This part carries a 5 kg motor by its face and holds the front bearing. Distances run back from the mounting face.

- Customer's side, NEMA 56C: at most 165.1 mm across; pilot 114.22 to 114.30 mm, 3.2 to 4 mm high; four 3/8-16 threads on a 149.2 mm circle, at 45° to the vertical.
- Bearing 6203, 17 × 40 × 12 mm, from 10.5 mm. A 24 mm shaft clip fills the 1 mm before it.
- Lip seal, 17 × 26 × 7 mm, ahead of the clip.
- Aluminium housing, from 25 mm: recess 93 mm across and 4.5 mm deep; four M4 threads on a 106 mm circle, at top, bottom and sides.

The rotor's air gap is 0.3 mm. The bearing brings 513 N sideways and up to 350 N of thrust towards the motor; torque reaches 2.4 N m. Expect dust, hosing and 40 °C air. Yearly: 20,000.

The 0.3 mm air gap decides how this is made. It is die cast in A380, then the 92.96 mm spigot, 40.012 mm bearing seat and 26 mm seal bore are turned in one chucking, so they share an axis. Face and pilot follow.

The bearing sits between a shoulder in front and a circlip behind. Thrust towards the motor lands on the circlip, and the 4.65 mm of metal behind its groove sees at most 350 / (π × 42.5 × 4.65) = 0.6 MPa in shear.

The face is 5 mm thick, which would hold three turns of a 3/8-16 thread. Bosses 18 mm deep give eleven. A web about 3.5 mm thick, with four ribs, joins the hub to the outer wall.

The housing screws go in from the front. Their 8.5 mm pockets reach 57.2 mm from the axis, just past the pilot's edge at 57.13, so the pilot is notched there.

The part in build123d (millimetres):

```python
"""Flange shield."""

from math import radians, tan
from build123d import *

FLANGE_D, PILOT_D, PILOT_H = 165.1, 114.3, 3.5
MOUNT_CIRCLE = 149.2
MOUNT_THREAD = 9.525
PILOT_UNDER = 0.04
STOCK = 0.5  # on faces that are machined
M4_CLEAR = 4.5
SCREW_R = 53
SCREW_GRIP = 9
SPIGOT_D = 93
SPIGOT_L = 4
SPIGOT_PLAY = 0.04
HOUSING_X = 25
RIM_T, FACE_T, BOSS_W, BOSS_H = 10, 5, 16, 18
HUB_X, HUB_D, DISH_IN, DISH_OUT, RIB_X, NOTCH_R = 1.5, 30, 6.5, 2, 3.2, 8
SHIELD_IN_R, SHIELD_OUT_R, COUNTERBORE_D = 44.5, 48.5, 8.5
FRONT_BEARING, FRONT_BEARING_X = (17, 40, 12), 10.5  # 6203
SEAT_PLAY = 0.012  # to the middle of H7
BORE_GROOVE_D, BORE_GROOVE_W = 42.5, 1.85  # DIN 472
SEAL_OD = 26
SEAL_LEAD = 0.4
FLIP = Rot(180, 0, 0)
FROM_FLOOR = (Align.CENTER, Align.CENTER, Align.MIN)


def slope(angle):
    return tan(radians(angle))


def turned(*outline):
    """The body that an outline of (radius, z) or (radius, z, corner radius) sweeps about z."""
    with BuildPart() as body:
        with BuildSketch(Plane.XZ) as section:
            Polygon(*[p[:2] for p in outline], align=None)
            for r, z, corner in (p for p in outline if len(p) == 3):
                fillet(section.vertices().sort_by_distance((r, z, 0))[0], corner)
        revolve(axis=Axis.Z)
    return body.part


def pin(d, length, draft):
    """A drafted boss or core pin that stands on z = 0, d across at its foot."""
    return Solid.make_cone(d / 2, d / 2 - length * slope(draft), length)


def cored_hole(length):
    """A clearance hole for M4 as cast or moulded: it opens toward z = 0."""
    return pin(M4_CLEAR - 0.1 + 2 * length * slope(2.5), length, 2.5)


def flange_casting():
    rim, pilot, seat, seal = FLANGE_D / 2, PILOT_D / 2, FRONT_BEARING[1] / 2, SEAL_OD / 2
    spigot_end, seat_floor = HOUSING_X + SPIGOT_L + STOCK, FRONT_BEARING_X + STOCK
    with BuildPart() as flange:
        add(turned(
            (seal + SEAL_LEAD, HUB_X), (HUB_D / 2, HUB_X, 0.5), (HUB_D / 2 + 0.6, DISH_IN, 1), (pilot - 4.8, DISH_OUT, 1.5), (pilot - 3.5, -PILOT_H - STOCK),
            (pilot + 0.35, -PILOT_H - STOCK), (pilot + 0.6, -STOCK), (rim, -STOCK), (rim - 0.3, RIM_T, 0.8), (rim - 3.5, RIM_T, 0.8), (rim - 4, FACE_T, 1.5),
            (SHIELD_OUT_R + 0.5, FACE_T, 1.5), (SHIELD_OUT_R, HOUSING_X + STOCK), (SPIGOT_D / 2 + 0.6, HOUSING_X + STOCK), (SPIGOT_D / 2 + 0.35, spigot_end),
            (SHIELD_IN_R, spigot_end), (SHIELD_IN_R - 0.8, DISH_OUT + 4.5, 2), (seat + 4.5, DISH_IN + 2.5, 2), (seat + 3.7, spigot_end),
            (seat - 0.25, spigot_end), (seat - 0.8, seat_floor), (seal - 0.35, seat_floor), (seal - 0.7, DISH_IN), (seal - SEAL_LEAD, HUB_X + 2.2)))
        with BuildSketch(Plane.XY.offset(FACE_T - 1)):  # bosses of the mounting holes
            with PolarLocations(MOUNT_CIRCLE / 2 + BOSS_W / 2, 4, 45):
                SlotCenterToCenter(BOSS_W, BOSS_W + 1)
        bosses = extrude(amount=BOSS_H - FACE_T + 1, taper=4, mode=Mode.PRIVATE)
        add(bosses & turned((0, -STOCK), (rim, -STOCK), (rim - 0.3, RIM_T), (rim - 1.2, BOSS_H), (0, BOSS_H)))
        with BuildSketch(Plane.XY.offset(FACE_T - 1)):  # ribs behind the face
            with PolarLocations((SHIELD_OUT_R + MOUNT_CIRCLE / 2) / 2 - 3, 4, 45):
                Rectangle(MOUNT_CIRCLE / 2 - SHIELD_OUT_R - 2, 3.5)
        extrude(amount=RIM_T - FACE_T, taper=4)
        with BuildSketch(Plane.XY.offset(DISH_IN)):  # ribs from the hub in the recess
            with PolarLocations(HUB_D - 0.5, 4):
                Rectangle(HUB_D, 4)
        extrude(amount=RIB_X - DISH_IN, taper=18)
        with PolarLocations(SCREW_R, 4):  # screw lugs, each with a notch in the pilot
            with Locations((0, 0, FACE_T - 1)):
                add(pin(13, HOUSING_X + STOCK - FACE_T + 1, 1.3))
            with Locations(Pos(0, 0, -PILOT_H - STOCK)):
                add(pin(2 * NOTCH_R + 1, DISH_OUT + PILOT_H + STOCK, 8), mode=Mode.SUBTRACT)
            with Locations((0, 0, DISH_OUT - 1)):
                add(pin(COUNTERBORE_D, HOUSING_X - SCREW_GRIP - DISH_OUT + 1, 1.8), mode=Mode.SUBTRACT)
            with Locations(Pos(0, 0, HOUSING_X + STOCK) * FLIP):
                add(cored_hole(SCREW_GRIP + STOCK), mode=Mode.SUBTRACT)
        with PolarLocations(MOUNT_CIRCLE / 2, 4, 45):
            with Locations(Pos(0, 0, BOSS_H) * FLIP):
                add(pin(7.6, BOSS_H + STOCK, 1.8), mode=Mode.SUBTRACT)
    return flange.part


far, pilot, seat, seal, spigot = FLANGE_D, (PILOT_D - PILOT_UNDER) / 2, (FRONT_BEARING[1] + SEAT_PLAY) / 2, SEAL_OD / 2, (SPIGOT_D - SPIGOT_PLAY) / 2
groove, spigot_end = FRONT_BEARING_X + FRONT_BEARING[2], HOUSING_X + SPIGOT_L
with BuildPart() as flange:
    add(flange_casting())
    add(turned((0, -PILOT_H), (pilot - 0.5, -PILOT_H), (pilot, 0.5 - PILOT_H), (pilot, 0), (far, 0), (far, -9), (0, -9)), mode=Mode.SUBTRACT)
    add(turned((far, HOUSING_X), (spigot, HOUSING_X), (spigot, spigot_end - 0.5), (spigot - 0.5, spigot_end),
               (seat + 0.5, spigot_end), (seat, spigot_end - 0.5), (seat, FRONT_BEARING_X), (seal, FRONT_BEARING_X), (seal, 0), (0, 0), (0, 40), (far, 40)), mode=Mode.SUBTRACT)
    with Locations((0, 0, groove)):
        Cylinder(BORE_GROOVE_D / 2, BORE_GROOVE_W, align=FROM_FLOOR, mode=Mode.SUBTRACT)
    with PolarLocations(MOUNT_CIRCLE / 2, 4, 45):
        Hole(MOUNT_THREAD / 2)

result = flange.part
```
